- Lower half of a swivelling holder for a small syringe that turns a toy excavator. The whole holder pivots on this piece.
- Datum: a point on the syringe's axis, seen from above; x toward the rod. The axis is 9.5 mm above this piece's underside.
- Syringe: barrel 10.4 mm in diameter; its flange, 13.2 mm across and 2 mm thick, comes down 2.4 mm into this piece at x = 5.5.
- A collar round the barrel has a tab 7 mm across and 2.5 mm thick at x = −4.8.
- An upper plate is held by two ST2.2 tapping screws at (0, ±9), which bite in both plates.
- Pivot: a fixed upright M3 stud at x = 5.5, on the −y side, with a washer (7 mm wide, 0.5 mm thick) and a lock nut 4 mm high on top. Below lies a ring 16 mm in diameter.
- Rod force 15 N. 5,000 a year.

Where does the stud go? With a 2.5 mm sheet, the barrel clears the plate by only 9.5 − 5.2 − 2.5 = 1.8 mm, while washer and lock nut need 4.5 mm. So it can't stand under the syringe. I put it 11 mm to the side, where the washer also clears the flange by 0.9 mm.

The plate is laser-cut plywood, 18 × 18.5 mm, with a round lobe of 5.5 mm radius about the stud. The stud's hole is 3.25 mm and turns freely, with 3.9 mm of wood outside it and 2.8 mm toward the flange slot.

The flange slot is 13.1 × 1.9 mm and the collar slot 6.9 × 2.4 mm. Both grip, so the syringe is held at two places 10.3 mm apart. Two small ears of 3.3 mm radius give the tapping screws wood to bite in, with 1.8 mm pilots.

The model, in CadQuery:

```python
"""Swing base plate. Seen from above, the origin is the datum; z = 0 is the middle of the sheet, 8.25 mm below the syringe's axis."""

import cadquery as cq

T = 2.5  # basswood plywood for model kits; each batch is measured, and slots and widths follow it
GRIP = 0.1  # a slot is so much smaller than the tab that is pressed into it; the kerf is set on a trial joint
CORNER_R = 1  # eased corners of the small plates
RUN_D = 3.25
SMALL_PILOT_D = 1.8

WORK_FLANGE_W = 13.2  # 2.5 ml, on the arm
FLANGE_T = 2
HEAD_W = 18.5
SWIVEL_DROP, SWIVEL_LOBE_R = 11, 5.5  # the stud stands beside the flange, so that the rod, when it is in, keeps a lever of 18 mm about the excavator's swing axis
SWIVEL_L, SWIVEL_FLANGE_X, COLLAR_X, COLLAR_TAB = 18, 5.5, -4.8, 7
SWIVEL_EAR_Y, SWIVEL_EAR_R = 9, 3.3


def slot(x, length, width=T):
    """The slot, along y, that grips a tab or flange of that size."""
    return cq.Workplane("XY").box(width - GRIP, length - GRIP, T).translate((x, 0, 0))


def disc(diameter, *places):
    return cq.Workplane("XY").pushPoints(places).circle(diameter / 2).extrude(T / 2, both=True)


def swing_plate_outline(lobe):
    """What both plates of the swing bracket have: two screwed ears, and the slots for flange and collar."""
    ears = [(0, SWIVEL_EAR_Y), (0, -SWIVEL_EAR_Y)]
    return (
        cq.Workplane("XY")
        .box(SWIVEL_L, HEAD_W, T)
        .edges("|Z")
        .fillet(CORNER_R)
        .union(lobe)
        .union(disc(2 * SWIVEL_EAR_R, *ears))
        .cut(slot(SWIVEL_FLANGE_X, WORK_FLANGE_W, FLANGE_T))
        .cut(slot(COLLAR_X, COLLAR_TAB))
        .cut(disc(SMALL_PILOT_D, *ears))
    )


stud = (SWIVEL_FLANGE_X, -SWIVEL_DROP)
lobe = disc(2 * SWIVEL_LOBE_R, stud)  # this lobe turns on the swivel screw
plate = swing_plate_outline(lobe).cut(disc(RUN_D, stud))

result = plate
```
